Technicians reach a motor's plugs through an opening in a robot's aluminium forearm, 81 mm long and 52 mm high, and this lid keeps coolant and chips out of it. Around the opening is a flat machined pad, 112 × 82 mm with 30 mm corner radii, its middle 2.5 mm behind the opening's, on which a 1 mm rubber gasket lies. Taking the opening's centre as datum and forward as positive, the lid also carries an M8 cable gland 22.5 mm back and 14 mm up, and a tube clip whose M4 screw goes into the pad 47 mm forward at mid-height; the motor ends 7 mm below the pad, and 200 lids are needed a year.

The lid only has to press a gasket flat and carry two light fittings, so it is a plain piece of 2 mm DC01, laser-cut and powder-coated. A cast lid would need a pattern for no gain.

Its outline follows the pad, 112 × 82 mm, so no edge stands out to catch a sleeve. Four M4 screws lie above and below the opening, 34 mm off its middle line and 52 mm apart along it. The clip's own screw is the fifth, and helps to press down the front end. A sixth, 49.5 mm behind the opening's middle at mid-height, holds down the rear end. Without it the edge there would lie 30 mm behind the nearest two screws, which stand 68 mm apart, and 2 mm sheet bends too easily to keep the gasket squeezed over that stretch, so coolant could creep in. All six pass through 4.5 mm holes. For the sixth, the gasket's designer is asked for a 4.5 mm hole in the same place, and the forearm's designer for a blind M4 thread in the pad under it, 9 mm deep.

The gland sits in an 8.5 mm hole and is held by its nut inside.

CAD program (OpenSCAD, mm):

```openscad
// Hatch: the lid over the opening to the motor's plugs.
//
// X points forward, Y up and Z outward; the opening's middle lies at X 500.5, Y 0, and the gasket's side at Z 0.

$fn = 96;

SHEET = 2;
CLEAR_4 = 4.5;
HATCH = [442, 554, -41, 41, 30];
SENSOR_GLAND_AT = [478, 14];
SENSOR_GLAND_D = 8.5;
CLIP_5_Y = 547.5;
eps = 0.01;

function grid(w, h, u = 0, v = 0) =
    [for (a = [[-1, -1], [1, -1], [1, 1], [-1, 1]]) [u + a.x * w / 2, v + a.y * h / 2]];

HATCH_SCREWS = concat(grid(52, 68, 498), [[451, 0]]);  // the last one holds down the rear end
CLIP_5_SCREW = [CLIP_5_Y, 0];

module rect(u0, u1, v0, v1, r) {
    translate([u0 + r, v0 + r])
        offset(r = r, $fn = 192)
            square([u1 - u0 - 2 * r, v1 - v0 - 2 * r]);
}

// Round holes from a to b.
module rounds(spots, d, a, b) {
    for (spot = spots)
        translate([spot.x, spot.y, a - eps])
            cylinder(d = d, h = b - a + 2 * eps);
}

module hatch_plate(t) {
    difference() {
        linear_extrude(t)
            rect(HATCH[0], HATCH[1], HATCH[2], HATCH[3], HATCH[4]);
        rounds(concat(HATCH_SCREWS, [CLIP_5_SCREW]), CLEAR_4, 0, t);
    }
}

difference() {
    hatch_plate(SHEET);
    rounds([SENSOR_GLAND_AT], SENSOR_GLAND_D, 0, SHEET);
}
```
